In the booster inlet of a vacuum pump, a rubber disc acts as a check valve. Your part sits behind it and must guide the disc, locate its spring and limit its lift to 2 mm, while air flows past.

All heights are from the floor of a 16 mm bore. A sump 12.2 mm across opens in the middle of that floor and leads the air away, so only a ledge 1.9 mm wide can carry you. The disc is 13 mm across and 2 mm thick; shut, it lies from 8 to 10 mm. The plug that it seals against ends at 10 mm and also closes your part in. The spring is 4.25 mm outside and 3.75 mm inside, 6 mm long as fitted, and pushes with less than 0.3 N. Air carries oil mist, up to 150 °C. Quantity: 300,000 a year.

Everything here is one moulding in PA6-GF30, since the loads are tiny and the shape has to do three jobs. A cross of 1.5 mm bars, 2 mm thick, spans the sump and rests on the ledge. It is 0.04 mm over the bore's radius, which holds it lightly during assembly; afterwards the plug traps it.

The spring stands on the cross, from 2 to 8 mm. A 3.2 mm post centres it and ends at 6 mm, so the disc stops after 2 mm. Four legs guide the disc with 0.3 mm of play all round, and end 0.3 mm short of the plug so that they cannot hold it off its seat.

Between the legs about 59 mm² stays open round the disc. Legs and post taper away from the top face of the cross, where the mould parts. The gate sits under the hub, over the open sump, where its stub touches nothing.

The model, in FreeCAD:

```python
"""Main retainer. z = 0 is the top face of the cross, 2 mm above the bore's floor; z points toward the plug."""

import math

import FreeCAD as App
import Part
from FreeCAD import Vector

MAIN_BORE = 16
MAIN_DISC = 13
DISC_T = 2
DISC_PLAY = 0.6
LIFT = 2
SPIDER_T = 2
FIN_W = 1.5
POST_D = 3.2
SPRING_D = 4.25
SPRING_L = 6

bore = MAIN_BORE
disc = MAIN_DISC
origin = Vector(0, 0, 0)
z_axis = Vector(0, 0, 1)
floor = Vector(0, 0, -SPIDER_T)

# A spider whose four legs guide the disc, and whose post centres the spring and stops the disc
arm_x = Part.makeBox(2 * bore, FIN_W, SPIDER_T, Vector(-bore, -FIN_W / 2, -SPIDER_T))
arm_y = Part.makeBox(FIN_W, 2 * bore, SPIDER_T, Vector(-FIN_W / 2, -bore, -SPIDER_T))
hub = Part.makeCylinder(SPRING_D / 2 + 0.3, SPIDER_T, floor)
# Turned so that the cylinder's seam lies between the arms
outline = Part.makeCylinder(bore / 2 + 0.04, SPIDER_T, floor).rotated(origin, z_axis, 45)
spider = arm_x.multiFuse([arm_y, hub]).removeSplitter().common(outline)

leg_h = SPRING_L + DISC_T - 0.3
leg_in = (disc + DISC_PLAY) / 2
leg_out = leg_in + (bore - disc - DISC_PLAY) / 2 - 0.05
draft = leg_h * math.tan(math.radians(0.6))
# The wedge narrows along y, so it is stood up along z
leg = Part.makeWedge(
    leg_in, 0, -FIN_W / 2, -FIN_W / 2 + draft, leg_in + draft,
    leg_out, leg_h, FIN_W / 2, FIN_W / 2 - draft, leg_out - draft,
).rotated(origin, Vector(1, 0, 0), 90)
legs = [leg.rotated(origin, z_axis, angle) for angle in (0, 90, 180, 270)]

post_h = SPRING_L - LIFT
post = Part.makeCone(POST_D / 2, POST_D / 2 - post_h * math.tan(math.radians(2)), post_h)

result = spider.multiFuse(legs + [post]).removeSplitter()
Part.show(result)
```
